- Upper half of the frame that carries a tilting camera drum; a lower half closes it at z 0.
- Datum: where roll and tilt axes cross; x right along the tilt axis, y back, z up, mm.
- Drum: 45 diameter, x ±20.
- Right: a 28 motor with its outer face at x 30.2, on a 1.5 plate with ears 37 × 7.
- Left: a 12 × 3.5 bearing from x −21.5 outward; a 28 × 4 balance washer, inner face at x −29.4.
- Back: a like-sized plate at y 30 to 31.5, and a 20 hub behind it.
- Three leads come through the hub near z 0 and run on inside the frame: one to the motor, two past the washer's inner face and through the bearing.
- The drum's stop pin, 3.4 at radius 16.5 on the right, stands on top when the camera is level. The camera tilts from 40° up to 90° down, with stops 3° beyond.
- Two 2.2 screws from below at (±23.8, 18).
- Stay within 41.5 of the roll axis.
- Torque 0.03 N m. 5,000 a year.

Split at the tilt axis, the frame can close over motor, bearing and washer, so each half needs only half holes and open ribs, which a mould forms without slides. PC-ABS gives stiff, accurate 1.2 mm walls.

Two pods and a bridge behind the drum form a U. The pods start at x ±20.5, 0.5 mm from the drum, and end at ±35. With rounded edges their corners reach about 40 mm from the roll axis, inside the limit.

Notched ribs grip the ears of both plates, and a forked pair holds the washer's rim. The half stops 0.1 mm short of the seam, so the screws clamp these pieces before the halves touch. The two screw bosses reach 1 mm past the seam as spigots and line up the lower half.

A cut-out in the right pod's inner wall lets the stop pin swing over the top and ends at 43°, the upper stop.

CAD program (CadQuery, mm):

```python
"""Upper yoke."""

import math
import cadquery as cq

WALL = 1.2
SHUT_OFF = 3.5  # the lean of slots and notches in which the halves of a mould shut on each other
CORNER_R = 0.6
TILT_UP = 40
OVERRUN = 3
TILT_PIN_D = 3.4
TILT_PIN_R = 16.5
SEAM = 0.1  # each half of yoke and drum ends so far short of the middle, so that their screws clamp plates, pivot and bearing
SPIGOT = 1
EAR_PLAY = 0.05
BARREL_R = 22.5
POD_IN = 20.5
POD_OUT = 35
BRIDGE_FRONT, BRIDGE_BACK, BRIDGE_HALF = 23.3, 33, 13
ROLL_HUB_D = 20
GIMBAL_D = 28
PLATE_T = 1.5
PLATE_BAR = (31.6, 12)
PLATE_EARS = (37, 7)
TILT_MOTOR_X, ROLL_PLATE_Y = 30.2, 30  # the tilt stator's face, and the front of the roll plate
BEARING_X, BEARING = -21.5, (8, 12, 3.5)  # MR128: bore, outside, width
WEIGHT, WEIGHT_X = (28, 10.5, 4), -29.4  # a DIN 6340 washer in the left pod balances the tilt motor: outside, bore, thickness; its inner face
YOKE_SCREWS = [(23.8, 18), (-23.8, 18)]
PILOT = 1.7
BOSS = 4.4


def post(d, z0, z1, at, draft):
    """A round post or pin, d across at z0, that narrows toward z1 by its draft."""
    height = abs(z1 - z0)
    cone = cq.Solid.makeCone(d / 2, d / 2 - height * math.tan(math.radians(draft)), height,
                             cq.Vector(*at, z0), cq.Vector(0, 0, z1 - z0))
    return cq.Workplane(obj=cone)


def rib(x0, x1, y0, y1, z0, z1, draft=0.5):
    """A block with these sizes at z0, that narrows toward z1 by its draft."""
    width, depth = abs(x1 - x0), abs(y1 - y0)
    e = abs(z1 - z0) * math.tan(math.radians(draft))
    return (
        cq.Workplane("XY", origin=((x0 + x1) / 2, (y0 + y1) / 2, z0))
        .rect(width, depth)
        .workplane(offset=z1 - z0)
        .rect(width - 2 * e, depth - 2 * e)
        .loft(ruled=True)
    )


def pilot(z0, z1, at):
    """A deep cored hole for a 2.2 screw, with its mouth at z0."""
    return post(PILOT + 0.1, z0, z1, at, 0.65)


def rod(d, start, end):
    span = cq.Vector(*end) - cq.Vector(*start)
    return cq.Workplane(cq.Plane(origin=start, normal=span)).circle(d / 2).extrude(span.Length)


def yoke_body(inset):
    """The upper half of the two pods and the bridge behind the drum, or the room in it."""
    r = BARREL_R - inset
    touch = math.atan2(BRIDGE_HALF, BRIDGE_BACK) + math.acos(BARREL_R / math.hypot(BRIDGE_HALF, BRIDGE_BACK))
    shoulder = (r * math.cos(touch), r * math.sin(touch))
    tail = (shoulder[0] + 35 * math.sin(touch), shoulder[1] - 35 * math.cos(touch))
    outline = cq.Sketch().rect(2 * (POD_OUT - inset), 2 * (35 - inset)).vertices().fillet(13 - inset)
    opening = cq.Sketch().rect(2 * (POD_IN + inset), 2 * (30 + inset)).vertices().fillet(CORNER_R + inset)
    profile = (
        cq.Workplane("YZ")
        .moveTo(-r, 0)
        .threePointArc((0, r), shoulder)
        .lineTo(*tail)
        .lineTo(tail[0], 0)
        .close()
        .extrude(POD_OUT + 1, both=True)
    )
    drum_room = (
        cq.Workplane("XY", origin=(0, BRIDGE_FRONT - 30, 0))
        .placeSketch(opening)
        .extrude(BARREL_R + 2, taper=-0.6)
    )
    return (
        cq.Workplane("XY", origin=(0, BRIDGE_BACK - 35, 0))
        .placeSketch(outline)
        .extrude(BARREL_R + 2, taper=0.8)
        .intersect(profile)
        .faces()
        .filter(lambda f: f.normalAt().z > 0.5)
        .edges()
        .filter(lambda e: abs(e.positionAt(0.5).x) > 20 or e.positionAt(0.5).y > 30)
        .fillet(3.2 - inset)
        .cut(drum_room)
    )


def ear_ribs(near, far, plate, along_x):
    """Two ribs with a notch for each ear of a motor plate, whose near face lies at plate. A web behind each ear's end centres a tilt plate; the disc's hub centres the roll plate."""
    order = (lambda u0, u1, v0, v1: (u0, u1, v0, v1)) if along_x else (lambda u0, u1, v0, v1: (v0, v1, u0, u1))
    a, end = PLATE_BAR[0] / 2 + 0.8, PLATE_EARS[0] / 2 + EAR_PLAY
    seat = order(plate - EAR_PLAY, plate + PLATE_T + EAR_PLAY, -end, end)
    notch = rib(*seat, PLATE_EARS[1] / 2, -1, -0.5).union(rib(*seat, 0.9, -1, -25))
    ribs = [rib(*order(near, far, s * a, s * (a + 1.1)), 0, BARREL_R, -0.5) for s in (1, -1)]
    if along_x:
        ribs += [rib(plate + 0.2, plate + PLATE_T - 0.2, s * (a + 0.5), s * (BARREL_R - 0.7), 0, BARREL_R, -0.5) for s in (1, -1)]
    return [part.cut(notch) for part in ribs]


def weight_ribs():
    """Two forked ribs that close on the counterweight's rim; their inner prongs stop short of the seam, where the leads pass."""
    outside, _, thick = WEIGHT
    seat = rod(outside, (WEIGHT_X + 3, 0, 0), (-POD_OUT, 0, 0)).intersect(
        rib(WEIGHT_X - thick - EAR_PLAY, WEIGHT_X + EAR_PLAY, -20, 20, outside / 2, 0, -0.5)
    )
    return [rib(-POD_OUT, WEIGHT_X + 1.2, y - 0.5, y + 0.5, 6, BARREL_R, -0.5).cut(seat) for y in (8, -8)]


def yoke_ways():
    """Half holes in the walls: for the tilt motor, the pivot, its bearing and the roll disc's hub."""
    return [
        rod(GIMBAL_D + 1.2, (POD_IN - 1, 0, 0), (POD_IN + 1.7, 0, 0)),
        rod(BEARING[1] - 1.2, (1 - POD_IN, 0, 0), (BEARING_X - 1, 0, 0)),
        rod(BEARING[1], (BEARING_X, 0, 0), (BEARING_X - 4, 0, 0)),
        rod(ROLL_HUB_D + 0.2, (0, BRIDGE_BACK - 1.8, 0), (0, BRIDGE_BACK + 1, 0)),
    ]


def pin_way():
    """The room in which the drum's stop pin swings, over the top."""
    reach = TILT_PIN_R + TILT_PIN_D / 2 + 0.5
    angle = math.radians(TILT_UP + OVERRUN)
    past = TILT_PIN_R * math.sin(angle) + TILT_PIN_D / 2
    touch = TILT_PIN_R * math.cos(angle)
    stop = rib(0, 40, -40, past + (touch + 1) * math.tan(math.radians(SHUT_OFF)), -1, BARREL_R, SHUT_OFF)
    return rod(2 * reach, (POD_IN - 1, 0, 0), (POD_IN + 1.7, 0, 0)).intersect(stop)


def past_half():
    return cq.Workplane("XY", origin=(0, 0, -10)).box(100, 100, 10 + SEAM, centered=(True, True, False))


def in_drum_wall(edge):
    p = edge.positionAt(0.5)
    return p.z > BRIDGE_HALF and abs(p.x) < POD_IN + 2 * WALL and p.y < BRIDGE_FRONT + 2 * WALL


def yoke_half(boss_d, holes):
    ribs = ear_ribs(TILT_MOTOR_X - 1.4, POD_OUT, TILT_MOTOR_X, True) + ear_ribs(ROLL_PLATE_Y - 1.3, BRIDGE_BACK, ROLL_PLATE_Y, False) + weight_ribs()
    ribs.append(rib(-POD_IN, BEARING_X - 2.4, -8, 8, 0, BARREL_R, -0.5))
    posts = [post(boss_d, 0, BARREL_R, p, -0.5) for p in YOKE_SCREWS]
    room = yoke_body(WALL).edges().filter(in_drum_wall).fillet(CORNER_R)
    for part in ribs + posts:
        room = room.cut(part)
    half = yoke_body(0).cut(room)
    for way in [*yoke_ways(), *holes, past_half()]:
        half = half.cut(way)
    return half


def spigot(at):
    """A boss's end, which reaches past the seam and locates the other half."""
    r, bore = BOSS / 2 - 0.1, PILOT / 2 + 0.05
    return (
        cq.Workplane("XZ", origin=(*at, 0))
        .polyline([(bore, SEAM), (r, SEAM), (r, 0.4 - SPIGOT), (r - 0.4, -SPIGOT), (bore, -SPIGOT)])
        .close()
        .revolve(360, (0, 0), (0, 1))
    )


half = yoke_half(BOSS, [pin_way(), *[pilot(0, 15, p) for p in YOKE_SCREWS]])
for p in YOKE_SCREWS:
    half = half.union(spigot(p))

result = half
```
